A robot joint needs a hollow shaft that takes motor torque, 3.4 N·m at peak and 3,030 rpm, to the reducer's cam, round a 22 mm cable tube that barely turns. Heights count from the rear face of the front bearing, positive toward the brake. Two bearings of 35 mm bore and 7 mm width start at −7 and 43.5; the front one must hold the shaft both ways against less than 200 N. The rotor, 38 mm bore, lies from 9 to 37. The cam lies from −34.5 to −24.5 and the brake disc from 54 to 56; both have 32 mm bores with flats 29 mm apart. Rubber seals run at −14 to −10, nominally on 35 mm, and at −39.5 to −35.5, on 28 mm. A magnet ring of 28 mm bore sits from 65.5 to 73.6 and slides 0.8 mm either way for setting. Grease surrounds the front end, and 3,000 shafts are needed a year.

Two seals rub on this shaft; at 35 mm and 3,030 rpm that is 5.6 m/s. I use 42CrMo4, turned and milled, induction hardened at the seal tracks, then ground.

The 24 mm bore clears the cable tube by 1 mm all round. That leaves 2.5 mm of wall at the flats, where 3.4 N·m gives only 1 to 2 MPa, so torque doesn't set the size.

Diameters fall from the middle toward both ends, so every piece slides on from its own end. The front bearing rests against a shoulder of 38.8 mm, and a snap ring groove on its other side locks it. The seal track before it is 34.8 mm, so the bearing passes without scratching it.

Flats drive cam and brake disc. They need no key, which would cut deeper into the thin wall. The rear end is turned to a close sliding fit for the magnet ring.

The part in CadQuery (millimetres):

```python
"""Large motor shaft. z rises toward the brake; the rear face of the front bearing, from which the brief counts, lies at z = 32.5."""

import math
import cadquery as cq

LEAD = 0.5  # lead-in chamfer
SLIP = 0.04
CLOSE = 0.01
BEARING_PRESS = 0.01
SPLINE_Z = -3
SEAL_WIDTH = 4
BEARING_WIDTH = 7
SHIELD_THICK = 9
SNAP_GROOVE = 1.25
SNAP_DEEP = 0.5
SNAP_ROOM = 2.5
TRACK_STEP = 0.2  # on diameter: the front bearing passes the motor seal's track without touching it
ENCODER_ROOM = 11.5
RING_BACK = 1
MAGNET_THICK = 0.6
RING_HUB = 3
AIR_GAP = 0.5
RING_TRAVEL = 0.8
HEAD_HIGH = 3.5


def joint_sizes(**sizes):
    """A joint's table of sizes, with the heights of its stack. z runs from the housing's mouth to the cap, x toward the port."""
    j = type("Joint", (), sizes)
    j.spline_top = SPLINE_Z + j.spline_thick
    j.front_top = j.front_z + BEARING_WIDTH
    j.stack_z = j.front_top + SNAP_ROOM + 1 + j.end_turn
    j.shield_z = j.stack_z + j.stack + j.end_turn + 1
    j.brake_z = j.shield_z + SHIELD_THICK
    j.brake_top = j.brake_z + j.brake_thick
    j.deck_z = j.brake_top + ENCODER_ROOM
    j.ring_top = j.deck_z - HEAD_HIGH - AIR_GAP
    j.ring_z = j.ring_top - MAGNET_THICK - RING_BACK
    j.shaft_top = j.ring_z - RING_TRAVEL
    j.flats = j.nose_d + 1
    j.track_d = j.journal_d - TRACK_STEP
    return j


LARGE = joint_sizes(
    spline_thick=10,  # reducer
    front_z=25.5, journal_d=35, inner_ring_d=38.8, bearing_d=47,
    press=0.04, rotor_bore=38, stack=28, end_turn=5.5,  # motor
    drive_d=32, nose_d=28, shaft_bore=24,
    brake_thick=16)


def chamfered(corners):
    """Corners (r, z), or (r, z, chamfer), as plain points."""
    points = []
    for k, (r, z, *size) in enumerate(corners):
        if not size:
            points.append((r, z))
            continue
        for other in (corners[k - 1], corners[(k + 1) % len(corners)]):
            share = size[0] / math.dist((r, z), other[:2])
            points.append((r + (other[0] - r) * share, z + (other[1] - z) * share))
    return points


def shaft_groove(j):
    """Root diameter, from and to, for the snap ring before the front bearing's inner ring."""
    return j.journal_d - 2 * SNAP_DEEP, j.front_z - SNAP_GROOVE, j.front_z


def shaft_section(j, stock=0):
    """From the nose: seal track, wave generator seat, the motor seal's track, front journal, collar, rotor seat, rear journal, brake seat, encoder seat. Stock lies on what is ground."""
    nose, drive, journal, rotor = j.nose_d / 2, j.drive_d / 2, (j.journal_d + BEARING_PRESS) / 2 + stock, (j.rotor_bore + j.press) / 2 + stock
    tip, hub, collar, rear, step = SPLINE_Z - SEAL_WIDTH + 0.5, j.spline_top + 1, j.front_top, j.shield_z + BEARING_WIDTH + 1, j.brake_top - RING_HUB - RING_TRAVEL
    track, wave, seal, land, shoulder = nose + stock, drive + j.press / 2 + stock, j.track_d / 2 + stock, j.front_z - SNAP_ROOM, j.inner_ring_d / 2
    return [(j.shaft_bore / 2, tip), (track, tip, LEAD), (track, SPLINE_Z + 1), (wave, SPLINE_Z + 1, 0.3), (wave, hub), (seal, hub, 0.3), (seal, land - LEAD + 2 * stock), (journal, land), (journal, collar),
            (shoulder, collar), (shoulder + 1, collar + 2), (shoulder + 1, j.stack_z), (rotor, j.stack_z), (rotor, j.shield_z, 0.3), (journal, j.shield_z), (journal, rear, LEAD),
            (drive - SLIP, rear), (drive - SLIP, step, 0.3), (nose - CLOSE / 2, step), (nose - CLOSE / 2, j.shaft_top, LEAD), (j.shaft_bore / 2, j.shaft_top)]


def shaft_flats(j):
    """From and to, for the wave generator and for the brake's disc."""
    return [(SPLINE_Z, j.spline_top + 1), (j.shield_z + BEARING_WIDTH + 1, j.brake_top)]


def motor_shaft(j):
    part = cq.Workplane("XZ").polyline(chamfered(shaft_section(j))).close().revolve(360, (0, 0, 0), (0, 1, 0))
    root, z0, z1 = shaft_groove(j)
    part = part.cut(cq.Workplane("XY", origin=(0, 0, z0)).circle(j.bearing_d / 2).circle(root / 2).extrude(z1 - z0))
    x = (j.flats - SLIP) / 2 + 5 / 2
    for z0, z1 in shaft_flats(j):
        part = part.cut(cq.Workplane("XY", origin=(0, 0, z0)).pushPoints([(x, 0), (-x, 0)]).rect(5, j.drive_d).extrude(z1 - z0))
    return part


result = motor_shaft(LARGE)
```
